The stator core of a 400 W motor is 36 mm long and built from these sheets: 3.6 million a year. It has twelve teeth, one coil on each, round a ten-pole rotor 34.7 across that turns at up to 5000 rpm. A 35 mm bearing must pass through the bore.

Outside, the core is shrunk into a 55.00 aluminium bore and must stay tight at 140 °C. From the axis, a 2.5 dowel reaches in to x = -25.8 at y = 6.7 and must key the core; an M3 screw tip reaches x = -26.6 at y = -8.2 and must clear.

Each coil is up to 3.3 thick beside its tooth, over a 0.15 liner, and thins to 2.3 at the tip and 2.4 at the yoke. The winding needle needs 6 mm between tooth tips, yet the finished slots should open only 2 mm. Insulators plug in with a 1.1 peg at radius 25, on each tooth's centre line.

The 6 mm for the needle and the 2 mm slot mouth only agree if the core opens. Each sheet is therefore a chain of twelve teeth. The yoke is lanced from eleven of the slots, each to a 0.6 hole at radius 26.7, and the 0.5 of steel outside that hole is the hinge. Opened straight, the tips stand 6 to 7 mm apart. The chain's two ends meet on the x axis, with a notch for the closing weld.

A progressive die stamps 0.5 mm M400-50A and pushes the lanced teeth back flat. Teeth are 4.4 wide; behind the slots the yoke is 2.5 deep, less the hinge holes and the closing notch.

The outside is 55.07 for the shrink fit and the bore 35.4 for the bearing. Ten small grooves in the rim take welds behind the teeth. The other two teeth are welded in the notches for dowel and screw.

The model, in CadQuery:

```python
"""Stator lamination."""

import math
import cadquery as cq

DOWEL_D = 2.5
STATOR_DOWEL_Y = 6.7
FRONT_OD = 35
SLOTS = 12
SHEET_T = 0.5
STATOR_SEAT = 55
STATOR_OD = STATOR_SEAT + 0.07  # shrink fit, still tight with the housing at 140 C
STATOR_BORE = FRONT_OD + 0.4  # the front bearing passes it
TOOTH_W = 4.4
TIP_X, YOKE_X = 18.5, 24.6  # flat faces at both ends of a tooth's flank
SLOT_MOUTH, SLOT_OUT = 2, 25
HINGE_R, HINGE_HOLE, LANCE = 26.7, 0.6, 0.01  # the yoke is lanced from each slot to this hole
HALF_PITCH = 180 / SLOTS
TOOTH_ANGLES = [HALF_PITCH * (2 * k + 1) for k in range(SLOTS)]
HINGE_ANGLES = [a - HALF_PITCH for a in TOOTH_ANGLES[1:]]
PEG_R = 25
PEG_HOLE = 1.2
WELD_GROOVE, WELD_ANGLES = 1.2, TOOTH_ANGLES[:5] + TOOTH_ANGLES[7:]  # the other two teeth are welded in their notches
DOWEL_NOTCH_X, DOWEL_NOTCH_W = -25.5, DOWEL_D + 0.05
SEAM_NOTCH_X, SEAM_NOTCH_W = HINGE_R - HINGE_HOLE / 2, 0.8  # for the weld that shuts the chain
EARTH_NOTCH_X, EARTH_NOTCH_W = -26, 3.4  # clears the tip of the earth screw
EARTH_Y = -8.2


def polar(radius, angle):
    return radius * math.cos(math.radians(angle)), radius * math.sin(math.radians(angle))


def slot_side(inner):
    """One side of the slot on the x axis, from the tooth's tip at y = inner to the slot's floor. Tip and yoke are square to the tooth."""
    c, s = polar(1, HALF_PITCH)
    flank = [(x * c + TOOTH_W / 2 * s, x * s - TOOTH_W / 2 * c) for x in (TIP_X, YOKE_X)]
    return [((TIP_X - inner * s) / c, inner), *flank, (SLOT_OUT, (YOKE_X - SLOT_OUT * c) / s)]


def slot_corners():
    half = [(STATOR_BORE / 2 - 1, SLOT_MOUTH / 2), *slot_side(SLOT_MOUTH / 2)]
    return [(u, -v) for u, v in half] + half[::-1]


def stator_notches(length=1.8):
    """The notches in the rim, as middle, length and width."""
    floors = [(DOWEL_NOTCH_X, STATOR_DOWEL_Y, DOWEL_NOTCH_W), (EARTH_NOTCH_X, EARTH_Y, EARTH_NOTCH_W), (SEAM_NOTCH_X, 0, SEAM_NOTCH_W)]
    return [(x + math.copysign(length / 2, x), y, length, width) for x, y, width in floors]


lamination = cq.Workplane("XY").circle(STATOR_OD / 2).circle(STATOR_BORE / 2).extrude(SHEET_T)

slot = cq.Workplane("XY").polyline(slot_corners()).close().extrude(SHEET_T)
for k in range(SLOTS):
    lamination = lamination.cut(slot.rotate((0, 0, 0), (0, 0, 1), 2 * HALF_PITCH * k))

# eleven hinges, and the chain's two ends on the x axis
hinge = (
    cq.Workplane("XY")
    .box(HINGE_R - TIP_X, LANCE, SHEET_T, centered=(False, True, False))
    .translate((TIP_X, 0, 0))
    .union(cq.Workplane("XY").moveTo(HINGE_R, 0).circle(HINGE_HOLE / 2).extrude(SHEET_T))
)
for a in HINGE_ANGLES:
    lamination = lamination.cut(hinge.rotate((0, 0, 0), (0, 0, 1), a))
lamination = lamination.cut(
    cq.Workplane("XY").box(STATOR_OD, LANCE, SHEET_T, centered=(False, True, False))
)

pegs = (
    cq.Workplane("XY")
    .pushPoints([polar(PEG_R, a) for a in TOOTH_ANGLES])
    .circle(PEG_HOLE / 2)
    .extrude(SHEET_T)
)
welds = (
    cq.Workplane("XY")
    .pushPoints([polar(STATOR_OD / 2, a) for a in WELD_ANGLES])
    .circle(WELD_GROOVE / 2)
    .extrude(SHEET_T)
)
lamination = lamination.cut(pegs).cut(welds)

for x, y, length, width in stator_notches():
    lamination = lamination.cut(
        cq.Workplane("XY").moveTo(x, y).rect(length, width).extrude(SHEET_T)
    )

result = lamination
```
